- Joins the foot of a gym machine's main frame to the foot of its weight tower.
- It is welded between two upright 8 mm flanges, both centred 50 mm above the floor. Datum: the middle of the frame flange's face.
- The tower flange's middle lies 591.8 mm straight ahead and 75.2 mm to the left. Its face is turned 12° to the right.
- Frame flange: 200 mm wide, 50 mm high, M12 bolts 160 mm apart. Tower flange: 230 × 50 mm, bolts 190 mm apart. Washers are 24 mm across.
- A rope pulls frame and tower together with 1.05 kN. Its line runs 91 mm above the floor and to the right of the beam's middle, 33 mm off at the frame and 228 mm off at the tower.
- The tower's posts are 120 × 50 × 2.5 mm box tube.
- Indoors, wiped with disinfectant; 300 a year.

The flanges are offset and turned, so a straight beam has to meet both at an angle. The line between their middles is 596.6 mm long and 7.2° off the frame flange's normal. The other flange is turned the opposite way, which makes 19.2° there. Both are plain saw mitres, so no bend is needed.

The rope's pull lies to one side and bends the beam sideways, by at most 1.05 kN × 228 mm = 240 N·m. I lay 120 × 50 × 2.5 mm S235 box tube flat, so that its wide side resists this: 240 N·m over 24,000 mm³ is about 10 MPa. The rope also runs 41 mm above the beam's middle, which bends it in height by 43 N·m; over 14,700 mm³ that adds 3 MPa. Strength is ample. Near the frame the rope passes over the tube, with its centre 16 mm above the tube's top. The section is chosen because it is the tower posts' stock and matches the 50 mm flanges.

Along the steeper face the tube measures 127 mm, which leaves 31 mm from its corner to each bolt's centre. The tube is sawn, MIG welded to its flanges and powder coated.

The part in OpenSCAD (millimetres):

```openscad
// Lower beam: z runs along it from the middle of the frame flange's face, x to its right and y down.

$fn = 96;

TUBE_W = 50;
TUBE_D = 120;
CORNER = 5;
HEAVY = 8;
HALF_D = TUBE_D / 2;
RAIL_Z = 50;
TOWER_TURN = -12;
TOWER = [505, 755, 0];
LOW_BEAM = [TUBE_D, TUBE_W, 2.5];
LOW_BEAM_X = 701;
LOW_BEAM_AT = 138;

function at(place, turn, x = 0, y = 0, z = 0) =
    place + [x * cos(turn) - y * sin(turn), x * sin(turn) + y * cos(turn), z];

BEAM_ENDS = [  // the middle of each end of the beam, on its flange
    [LOW_BEAM_X, HALF_D + HEAVY, RAIL_Z],
    at(TOWER, TOWER_TURN, LOW_BEAM_AT, -HALF_D - HEAVY, RAIL_Z)
];
LOW_RUN = BEAM_ENDS[1] - BEAM_ENDS[0];
LOW_SKEW = atan2(-LOW_RUN[0], LOW_RUN[1]);

z0 = 0;
z1 = norm(LOW_RUN);
mitres = [-LOW_SKEW, TOWER_TURN - LOW_SKEW];
size = LOW_BEAM;
reach = size[0];

module rounded_rect(w, h, r) {
    offset(r = r)
        offset(delta = -r)
            square([w, h], center = true);
}

module box_section(w, h, wall, z, length) {
    translate([0, 0, z])
        linear_extrude(height = length)
            difference() {
                rounded_rect(w, h, CORNER);
                rounded_rect(w - 2 * wall, h - 2 * wall, CORNER - wall);
            }
}

// outline of the beam from above, between its mitred ends and wider than the tube
module between() {
    rise0 = reach * tan(mitres[0]);
    rise1 = reach * tan(mitres[1]);
    rotate([90, 0, 0])
        linear_extrude(height = 2 * size[1], center = true)
            polygon([
                [-reach, z0 - rise0],
                [reach, z0 + rise0],
                [reach, z1 + rise1],
                [-reach, z1 - rise1]
            ]);
}

intersection() {
    box_section(size[0], size[1], size[2], z0 - size[0], z1 - z0 + 2 * size[0]);
    between();
}
```
